This piece takes 3 A from one cap of a 10 x 38 fuse to a screw clamp. Datum: the centre of that cap's outer end face; "out" is away from the fuse.

- Cap: 10.3 diameter, 9.5 long, running inward. The fuse swings in about a pivot 28.8 inward and 19 above, so this cap comes down from above. Two sides must grip it with about 10 N each, over and over.
- Housing floor: 14.5 below. A pocket 8.7 wide and 1 high runs from 11.3 inward to 17.8 out. It is roofed only over its inner 1.6 and by a cross wall from 1.4 to 3.2 out; elsewhere the housing is open upward and as far as the side walls. At the pocket's outer end a slot 1 high, reaching 5.7 to the clamp's side, leads on to the clamp. The fuse's drag must not shift the piece in it.
- Clamp: M3 screw axis 23.4 out and 3.85 to the right, looking out. Its cage is 6 long, with 4.4 between its walls. The screw stands on this piece, at floor level, with about 670 N.
- Side walls: 7.4 either side of the fuse's axis.

Yearly need: 6,000.

Spring and conductor in one piece point to phosphor bronze: 0.76 mm strip, blanked, formed and tinned.

Two jaws, 5.5 mm wide, rise from a flat bar. At 10 N and a lever of 14.1 mm each sees 141 x 6 / (5.5 x 0.76²), about 270 MPa, which spring-hard bronze stands. They are bent closer than they sit, so the cap springs them apart. Their tips flare out by 30 degrees, because the cap arrives from above. The bends have an inside radius of 1.5 mm, two thicknesses. The lower ones start 3.6 mm from the middle, 0.6 mm inside the bar's edges, and would tear or warp a plain bar there. So the blank has a notch in the bar's edge at both sides of each jaw, 0.8 mm wide and 0.8 mm deep, which reaches 0.2 mm past the start of the bend.

The bar is 8.4 mm wide and fills its pocket with about 0.3 mm of play lengthwise, so the pocket's ends take the drag. A 3.4 mm tail, set to one side, runs on through the cage. The narrowest path is the diagonal where tail leaves bar: 2.6 x 0.76 = 2.0 mm², or 1.5 A/mm².

The model, in OpenSCAD:

```openscad
// Long live contact. The brief's datum, the centre of the cap's end face,
// lies at y = 12.2, z = 37.5 here; out is +y and up is +z.

$fn = 96;

STRIP = 0.76;
CLAMP_LENGTH = 6;
CLAMP_TAIL = 3.4;
CLAMP_Y = 35.6;
ROOM = 30;
FLOOR = 23;
POLE_X = 3.85;
FUSE_D = 10.3;
FUSE_Y = -6.8;
FUSE_Z = 37.5;
JAW_Y = 10.6;
JAW_W = 5.5;
JAW_FLARE = 30;
JAW_LIP = 2.4;
JAW_R = 2 * STRIP;
NOTCH = 0.8;  // width and depth of the bar's relief at both sides of each jaw
SPINE = 8.4;
TAB = 7.9;
JAW_X = (FUSE_D + STRIP) / 2;
JAW_TOP = FUSE_Z + 1.5;

FLARE_OUT = JAW_LIP * sin(JAW_FLARE);
FLARE_ON = JAW_LIP * cos(JAW_FLARE);

function reversed(points) = [for (i = [len(points) - 1 : -1 : 0]) points[i]];

// The points of one side, followed by those of the other.
function mirrored(half) = concat(half, [for (p = reversed(half)) [-p[0], p[1]]]);

JAW_PATH = mirrored([
    [-JAW_X - FLARE_OUT, JAW_TOP + FLARE_ON],
    [-JAW_X, JAW_TOP],
    [-JAW_X, FLOOR + STRIP / 2]
]);

function heading(p, q) = atan2(q[1] - p[1], q[0] - p[0]);
function normal(a) = [-sin(a), cos(a)];

// Arc about one corner of a path, shifted to the left by off.
function bend(p, a, turn, r, off) =
    let (
        s = sign(turn),
        centre = p + s * r / cos(turn / 2) * normal(a + turn / 2),
        steps = ceil(abs(turn) / 360 * $fn)
    )
    [for (k = [0 : steps]) centre + (off - s * r) * normal(a + turn * k / steps)];

// A path with its corners rounded to r, shifted to the left by off.
function edge(path, r, off) =
    let (
        n = len(path),
        a = [for (i = [0 : n - 2]) heading(path[i], path[i + 1])]
    )
    concat(
        [path[0] + off * normal(a[0])],
        [for (i = [1 : n - 2])
            let (turn = (a[i] - a[i - 1] + 540) % 360 - 180)
            each bend(path[i], a[i - 1], turn, r, off)],
        [path[n - 1] + off * normal(a[n - 2])]
    );

// Section of a strip whose middle line follows the path.
module bent(path, t, r) {
    polygon(concat(
        edge(path, r + t / 2, t / 2),
        reversed(edge(path, r + t / 2, -t / 2))
    ));
}

module span(u0, u1, v0, v1) {
    translate([u0, v0])
        square([u1 - u0, v1 - v0]);
}

// Seen from above. The jaws' lower bends start inside the bar's edges, so it
// is cut back there; the jaws fill all but a notch at both sides of each.
module contact_bar() {
    half = CLAMP_TAIL / 2;
    difference() {
        span(-SPINE / 2, SPINE / 2, FUSE_Y + TAB, ROOM - 0.1);
        for (i = [-1, 1])
            translate([i * SPINE / 2, JAW_Y])
                square([2 * NOTCH, JAW_W + 2 * NOTCH], center = true);
    }
    span(POLE_X - half, POLE_X + half, ROOM - 1.7, CLAMP_Y + CLAMP_LENGTH / 2);
}

// Fuse clip and clamp tail in one.
module long_live() {
    translate([0, 0, FLOOR])
        linear_extrude(height = STRIP)
            contact_bar();
    translate([0, JAW_Y, 0])
        rotate([90, 0, 0])
            linear_extrude(height = JAW_W, center = true)
                bent(JAW_PATH, STRIP, JAW_R);
}

long_live();
```
